Each pot of a tool magazine has a 36 mm ball-shaped tail roller, and as the disc turns these rollers pass, 385 mm from its axis, through a sliding carrier at the bottom. A piston rod (M20 x 1.5, its end 351 mm below the disc's axis when up) moves the carrier 100 mm down and back, steered by two guide rods 64 mm to each side with 12 mm pilots and M10 ends; the carrier takes the bottom roller along with up to 3.5 kN down and 3.2 kN up, while the roller's centre wanders between 28 and 7.3 mm in front of the piston rod's axis. The next rollers wait 99.6 mm to each side, coolant mist is about, grease is given monthly, and 300 carriers are needed a year.

The rollers must pass sideways, yet the bottom one must be driven both up and down. That calls for two jaws, open in front and at both sides. I mill the block from C45, induction harden the jaws where the rollers run, and blacken it.

The slot is 36.3 mm wide and follows the 385 mm circle. Over its half width of 40 mm that circle rises 2.1 mm, so a straight slot with 0.15 mm of play a side would jam. Both ends flare by about 2 mm to lead the rollers in.

The jaws reach 3 mm past the roller's foremost centre, and the slot's floor would clear even a full ball by 2.3 mm at its deepest. The lower jaw is 15.8 mm thick: 3,200 N x 41 mm / 3,350 mm³ = 39 MPa.

Two ears take the guide rods. They end at 77 mm, which clears the neighbouring rollers by 7.6 mm on the way down. A nipple in the side feeds grease to the slot's floor.

The model, in OpenSCAD:

```openscad
// Tilt block.

$fn = 96;
eps = 0.01;

REAMER_RUN_OUT = 0.6;
PIVOT_R = 435;
PIVOT_Y = 125;
TILT_STROKE = 100;
TAIL_BALL = 36;
CYLINDER_Y = 203;
GUIDE_RODS = [-64, 64];
TILT_BLOCK_TOP = -330;
FORK_Y = [PIVOT_Y + TILT_STROKE / 2 - 3, PIVOT_Y + 91, PIVOT_Y + 111];  // tip, throat, back
FORK_HALF = [40, 77];  // jaws, ears
FORK_EAR = [32, 22];  // thick, high
EAR_FILLET = 10;
GUIDE_ROD_PILOT = [12, 8];
FORK_TRACK_R = PIVOT_R - TILT_STROKE / 2;
FORK_NIPPLE = [FORK_HALF[0], (FORK_Y[1] + FORK_Y[2]) / 2, -FORK_TRACK_R];
FORK_GREASE_WAY = 5;
NIPPLE_TAP = [10, 7, 1];
PISTON_ROD_TAP = [20, 24, 1.5];

track = FORK_TRACK_R;
half = TAIL_BALL / 2 + 0.15;
tip = FORK_Y[0];
throat = FORK_Y[1];
back = FORK_Y[2];
jaw = FORK_HALF[0];
ear = FORK_HALF[1];

// Extrudes a sketch in x and z toward the front, from this y.
module elevation(y, depth) {
    translate([0, y, 0]) rotate([90, 0, 0]) linear_extrude(depth) children();
}

// A stepped hole up from the origin: [diameter, end] after [diameter, end], each narrower than the last.
module stepped_hole(steps) {
    for (s = steps)
        translate([0, 0, -eps]) cylinder(d = s[0], h = s[1] + eps);
}

module ears() {
    under = TILT_BLOCK_TOP - FORK_EAR[1];
    for (side = [0, 1])
        mirror([side, 0])
            polygon(concat(
                [[0, TILT_BLOCK_TOP], [ear, TILT_BLOCK_TOP], [ear, under]],
                [for (a = [90 : 3.75 : 180])
                    [jaw + EAR_FILLET * (1 + cos(a)), under - EAR_FILLET * (1 - sin(a))]],
                [[0, under - EAR_FILLET]]
            ));
}

// the tail rollers' way, flared at both ends
module rollers_way() {
    difference() {
        circle(track + half, $fn = 720);
        circle(track - half, $fn = 720);
    }
    for (f = [[track - half, -2.5], [track + half, 2.5]], side = [1, -1])
        polygon([
            for (p = [[jaw - 8, f[0]], [jaw + 2, f[0] + f[1]], [jaw + 2, track], [jaw - 8, track]])
                [side * p[0], -sqrt(pow(p[1], 2) - pow(p[0], 2))]
        ]);
}

// raised, about the disc's axis
module tilt_block() {
    difference() {
        union() {
            elevation(CYLINDER_Y + FORK_EAR[0] / 2, FORK_EAR[0]) ears();
            translate([-jaw, tip, -track - 34])
                cube([2 * jaw, back - tip, TILT_BLOCK_TOP + track + 34]);
        }

        elevation(throat, throat - tip + eps) rollers_way();

        translate([0, CYLINDER_Y, TILT_BLOCK_TOP]) rotate([180, 0, 0])
            stepped_hole([
                [PISTON_ROD_TAP[0], PISTON_ROD_TAP[1]],
                [PISTON_ROD_TAP[0] - PISTON_ROD_TAP[2], PISTON_ROD_TAP[1] + 2.5 * PISTON_ROD_TAP[2]]
            ]);

        for (x = GUIDE_RODS)
            translate([x, CYLINDER_Y, TILT_BLOCK_TOP]) rotate([180, 0, 0])
                stepped_hole([
                    GUIDE_ROD_PILOT,
                    [GUIDE_ROD_PILOT[0] - 0.2, GUIDE_ROD_PILOT[1] + REAMER_RUN_OUT],
                    [10, FORK_EAR[1] + eps]
                ]);

        // grease for the jaws
        translate(FORK_NIPPLE) rotate([0, -90, 0])
            stepped_hole([
                [NIPPLE_TAP[0], NIPPLE_TAP[1]],
                [NIPPLE_TAP[0] - NIPPLE_TAP[2], jaw + FORK_GREASE_WAY]
            ]);
        translate([0, throat - eps, -track]) rotate([-90, 0, 0])
            cylinder(d = FORK_GREASE_WAY, h = FORK_NIPPLE[1] - throat + eps);
    }
}

tilt_block();
```
